The star point of a 110 kV transformer comes out through its own insulator, leaning 14 degrees. Design the insulator's body.

- Datum: the seat's face and the axis of its 90 mm hole.
- Earthed steel surrounds the hole's axis down to 73 mm below the seat, and reaches 91 mm on the seat's high side; beyond that is open oil.
- A 3 mm gasket, 116 mm outside, lies on the seat. A split clamp holds the body down: its opening is 98 mm, its inside 122 mm, its ledge 22.5 mm up with a 1.5 mm cushion under it, its top 34.5 mm up.
- A 20 mm brass stem passes through. Its foot has a 30 mm pilot with a key 10 mm wide, out to 23 mm radius and 10 mm long, which must not turn.
- A metal cap seals on the top by a gasket 58 by 38 mm.
- 200 kV impulse, 85 kV AC; creepage at least 900 mm in polluted rain.
- 40 a year.

Voltage sets the height, and the clamp sets the waist. Porcelain stands both oil and weather. It is turned while green and ground after firing only on its ends and collar, where it seals.

The collar is 116 mm across and 18 mm thick, which fills the clamp's 22.5 mm less gasket and cushion. The tail of 86 mm passes the hole with fired tolerance to spare. At 190 mm long it ends 187 mm below the seat, which carries the stem's foot 96 mm beyond the lowest steel.

Above, the body rises 415 mm and leaves about 380 mm of air from clamp to cap. Nine sheds at 38 mm, alternately 190 and 170 mm across, bring creepage to just over 1,000 mm. Alternating them keeps water from bridging tip to tip on a leaning body.

The bore is 32 mm, which lets oil rise round the stem. A keyway 12 mm wide and 14 mm deep in the foot takes the key with 1 mm of play a side, as it is left unground.

The model, in CadQuery:

```python
"""Neutral porcelain. z = 0 is the underside of the collar, 3 mm above the seat's face; z points up, out of the tank."""

import cadquery as cq

SMALL_BORE, SMALL_TAIL_D, SMALL_ROOT_D, COLLAR_D, COLLAR_H = 32, 86, 92, 116, 18
KEYWAY_W, KEYWAY_R, KEYWAY_L = 12, 24, 14  # in the porcelain's foot
NEUTRAL_SHEDS = ((190, 170), 76, 38, 9)
NEUTRAL_H = 415
NEUTRAL_TAIL = 190


def outline(points):
    """A sketch through points (x, y) or (x, y, corner radius)."""
    sketch = cq.Sketch().polygon([p[:2] for p in [*points, points[0]]])
    for radius in sorted({p[2] for p in points if len(p) > 2}):
        spots = [cq.Vector(*p[:2]) for p in points if p[2:] == (radius,)]
        sketch = (
            sketch.reset()
            .vertices()
            .filter(lambda v: any((v.Center() - s).Length < 0.001 for s in spots))
            .fillet(radius)
        )
    return sketch.reset()


def turned(profile):
    """A profile of (radius, z) revolved about z."""
    return cq.Workplane("XZ").placeSketch(outline(profile)).revolve(360, (0, 0, 0), (0, 1, 0))


def sheds(root, diameters, first, pitch, count):
    """The profile of drooping sheds, upward."""
    points = []
    for k in range(count):
        tip, z = diameters[k % len(diameters)] / 2, first + k * pitch
        points += [(root / 2, z + 3, 6), (tip, z - 4, 3), (tip, z + 4, 3), (root / 2, z + 24, 6)]
    return points


height = NEUTRAL_H
tail = NEUTRAL_TAIL
skirts = sheds(SMALL_ROOT_D, *NEUTRAL_SHEDS)

inner, foot, collar, root = SMALL_BORE / 2, SMALL_TAIL_D / 2, COLLAR_D / 2, SMALL_ROOT_D / 2
body = turned([
    (inner, -tail), (foot, -tail, 6), (foot, 0), (collar, 0), (collar, COLLAR_H), (root, COLLAR_H),
    *skirts,
    (root, height, 3), (inner, height),
])
keyway = (
    cq.Workplane("XY", origin=(0, KEYWAY_R / 2, -tail))
    .slot2D(KEYWAY_R, KEYWAY_W, 90)
    .extrude(KEYWAY_L)
)

result = body.cut(keyway)
```
